This cover closes the top rear of a small camera drone, over its motor board. Measure x from the centre plane, y rearward from the top shell's rear edge and z up from the frame's two screw posts. Those posts stand at x ±18.5, y 23, and take 1.7 mm thread-forming screws from below. The frame's rim is about 52.5 mm wide, ends near y 29.6 with 6 mm corners, and rises from z -4.0 at the front to -2.2 at the rear. Two push buttons of 10.8 mm diameter stand at x ±17, y 8.7, with their tops at z 9.0. Each has a 12 mm flange whose top is at z 7.6; the cover must keep the buttons in without pressing them. A 1.5 mm light guide comes up at x 6, y 22. Expect sun, dust and handling. We need 50,000 a year.

The cover sits in the sun, so it is moulded in ASA, with 1.2 mm walls that draw straight up off a core. Its lower edge follows the frame's sloping rim, under the two rear domes too.

Each button comes through an 11.2 mm hole, 0.2 mm clear all round. The hole is smaller than the 12 mm flange, so the button can't fall out. The ledge's underside is at z 8.0, which leaves 0.4 mm of air over the flange and keeps the switch released. The raised ring round each hole slopes outward and stands 0.9 to 1.9 mm above the button, so a flat object laid across it doesn't press it.

Two 4 mm bosses come down onto the frame's posts, with 1.4 mm pilots 4.7 mm deep. Driving the screws from below keeps their heads off the visible face. A 1.6 mm hole takes the light guide. The rear corners end in domes, and a shallow field lies between the buttons. The domes' centres are at x ±19.7, y 23.0. Their inner face reaches y 29.25, so their walls stand on the rim by 0.3 mm, at the rear and at the sides. With centres at x ±19.4, y 23.7 it would reach y 29.95, 0.4 mm behind the frame, and leave a slit about 5.5 mm long under each. Moving them from there 1 mm straight forward would close the slit, but the cover's bevelled rear corners would then stick 0.3 mm out of the domes.

The part in FreeCAD (millimetres):

```python
"""Tail cover. The brief's y 0 and z 0 are at y 29 and z 67 here."""

import math
import FreeCAD as App
import Part
from FreeCAD import Vector

WALL, DRAFT, LEAST_DRAFT = 1.2, 1.0, 0.6
PILOT = 1.4
PILOT_DRAFT = 0.8
PILOT_DEEP = 4.7
BOSS = 4.0
SEAM_Z, SEAM_BEND, SEAM_RISE = 59.5, -30, 0.06  # the frame's rim, where this cover's lower edge meets it: level ahead of SEAM_BEND, rising behind it
TAIL_SEAM = 29
TAIL_TOP, TAIL_FALL, TAIL_EDGE = 76.2, 0.1, 19.6
TRAY_X, TRAY_END, TRAY_Z = 10.3, 55, 74.4  # the sunk field between the buttons
RING_AT, RING_D, RING_Z, RING_TILT = (17, 37.7), 14.6, 77.4, 4
BUTTON_D = 10.8
BUTTON_STOP = 75.0
BUMP_AT, BUMP_R, BUMP_Z = (19.7, 52.0), 7.4, 67.7  # the domes' walls stand on the frame's rim by 0.3, and cover the body's rear corners
STATUS_AT = (6, 51)
LIGHT_D = 1.5
SPLIT_Z = 21.8
HULL_X = 26.7
HULL_Y = (-38.5, 59)
HULL_R = 6.5
TAIL_POST_Z = 67
TAIL_SCREWS = [(18.5, 52), (-18.5, 52)]


def tan(degrees):
    return math.tan(math.radians(degrees))


def pair(*solids):
    return [s for solid in solids for s in (solid, solid.mirror(Vector(0, 0, 0), Vector(1, 0, 0)))]


def ring(x, y0, y1, z, inset, r):
    """A closed outline at height z, from -x to x, with its sides moved in by inset. The rear corners have the radius r."""
    x, y0, y1, r = x - inset, y0 + inset, y1 - inset, r - inset
    c = r * (1 - math.sqrt(0.5))
    return Part.Wire([
        Part.LineSegment(Vector(x, y0, z), Vector(x, y1 - r, z)).toShape(),
        Part.Arc(Vector(x, y1 - r, z), Vector(x - c, y1 - c, z), Vector(x - r, y1, z)).toShape(),
        Part.LineSegment(Vector(x - r, y1, z), Vector(r - x, y1, z)).toShape(),
        Part.Arc(Vector(r - x, y1, z), Vector(c - x, y1 - c, z), Vector(-x, y1 - r, z)).toShape(),
        Part.LineSegment(Vector(-x, y1 - r, z), Vector(-x, y0, z)).toShape(),
        Part.LineSegment(Vector(-x, y0, z), Vector(x, y0, z)).toShape(),
    ])


def prism(x, y0, y1, z0, z1, inset=0.0, r=0.0, draft=DRAFT):
    """An outline extruded from z0 to z1, narrowing by the draft as it goes."""
    return Part.makeLoft([ring(x, y0, y1, z0, inset, r), ring(x, y0, y1, z1, inset + (z1 - z0) * tan(draft), r)], True, True)


def along_x(points, x0, x1):
    """A prism of an outline in (y, z)."""
    outline = [Vector(x0, y, z) for y, z in points]
    return Part.Face(Part.makePolygon(outline + outline[:1])).extrude(Vector(x1 - x0, 0, 0))


def rod(d, z0, z1, at):
    """A cylinder from z0 to z1."""
    return Part.makeCylinder(d / 2, z1 - z0, Vector(at[0], at[1], z0))


def post(d, root, tip, at):
    """A boss of diameter d at its tip, drafted from its root."""
    high = root - tip
    return Part.makeCone(d / 2, d / 2 + high * tan(DRAFT), high, Vector(at[0], at[1], tip))


def pilot(mouth, floor, at, d=PILOT):
    """A cored hole for a thread-forming screw."""
    high = floor - mouth
    return Part.makeCone(d / 2, d / 2 - high * tan(PILOT_DRAFT), high, Vector(at[0], at[1], mouth))


def behind(solid, point, normal, inset=0.0):
    """What lies behind a plane, which has moved back by inset."""
    normal = Vector(*normal).normalize()
    front = Part.makeBox(400, 400, 400, Vector(-200, -200, 0))
    front.Placement = App.Placement(Vector(*point) - normal * inset, App.Rotation(Vector(0, 0, 1), normal))
    return solid.cut(front)


def seam_z(y):
    return SEAM_Z + SEAM_RISE * max(y - SEAM_BEND, 0)


def under_seam():
    return along_x([(-200, -20), (150, -20), (150, seam_z(150)), (SEAM_BEND, SEAM_Z), (-200, SEAM_Z)], -100, 100)


def ahead_of_tail():
    return along_x([(0, 40), (TAIL_SEAM - 0.1, 40), (TAIL_SEAM + 0.55, 100), (0, 100)], -40, 40)


def hull(top, inset, front):
    return prism(HULL_X, front, HULL_Y[1], SPLIT_Z, top, inset, HULL_R, LEAST_DRAFT)


def dome(r, z0, z, at):
    """A drafted column from z0 that ends in a half ball about height z."""
    foot = r + (z - z0) * tan(DRAFT)
    column = Part.makeCone(foot, r, z - z0, Vector(0, 0, z0))
    ball = Part.makeSphere(r, Vector(0, 0, z), Vector(0, 0, 1), 0, 90, 360)
    place = App.Placement(Vector(at[0], at[1], 0), App.Rotation(Vector(0, 0, 1), 225))
    column.Placement = place
    ball.Placement = place
    return column.fuse(ball)


def tail_form(inset=0.0):
    body = behind(hull(90, inset - 0.1, TAIL_SEAM - 8), (0, TAIL_SEAM, TAIL_TOP), (0, TAIL_FALL, 1), inset)
    for s in (1, -1):
        body = behind(body, (s * TAIL_EDGE, TAIL_SEAM, TAIL_TOP), (s * 0.86, 0, 0.51), inset)
    body = behind(body, (0, HULL_Y[1], BUMP_Z + 1), (0, 1, 0.6), inset)
    field = prism(TRAY_X + inset, -12, TRAY_END - TAIL_SEAM + inset, -inset, 9, r=1, draft=-12)
    field.Placement = App.Placement(Vector(0, TAIL_SEAM, TRAY_Z), App.Rotation(Vector(1, 0, 0), -math.degrees(TAIL_FALL) * 0.8))
    high, r = RING_Z + 1 - 55, RING_D / 2 - inset
    tower = Part.makeCone(r + high * tan(DRAFT), r, high, Vector(RING_AT[0], RING_AT[1], 55))
    if inset:
        tower = behind(tower, (*RING_AT, BUTTON_STOP + WALL - inset), (0, 0, 1))
    else:
        tower = behind(tower, (*RING_AT, RING_Z), (tan(RING_TILT), 0, 1))
    form = body.cut(field).removeSplitter()
    return form.fuse(pair(tower, dome(BUMP_R - inset, 55, BUMP_Z, BUMP_AT))).removeSplitter()


def make_tail_cover():
    room = tail_form(WALL).cut([post(BOSS, 80, TAIL_POST_Z, p) for p in TAIL_SCREWS]).removeSplitter()
    cover = tail_form().cut(room).removeSplitter()
    cover = cover.cut([under_seam(), ahead_of_tail()]).removeSplitter()
    cover = cover.cut([*pair(rod(BUTTON_D + 0.4, BUTTON_STOP - 0.5, 80, RING_AT)), rod(LIGHT_D + 0.1, 68, 80, STATUS_AT)])
    cover = cover.cut([pilot(TAIL_POST_Z, TAIL_POST_Z + PILOT_DEEP, p) for p in TAIL_SCREWS])
    return cover.removeSplitter()


result = make_tail_cover()
Part.show(result)
```
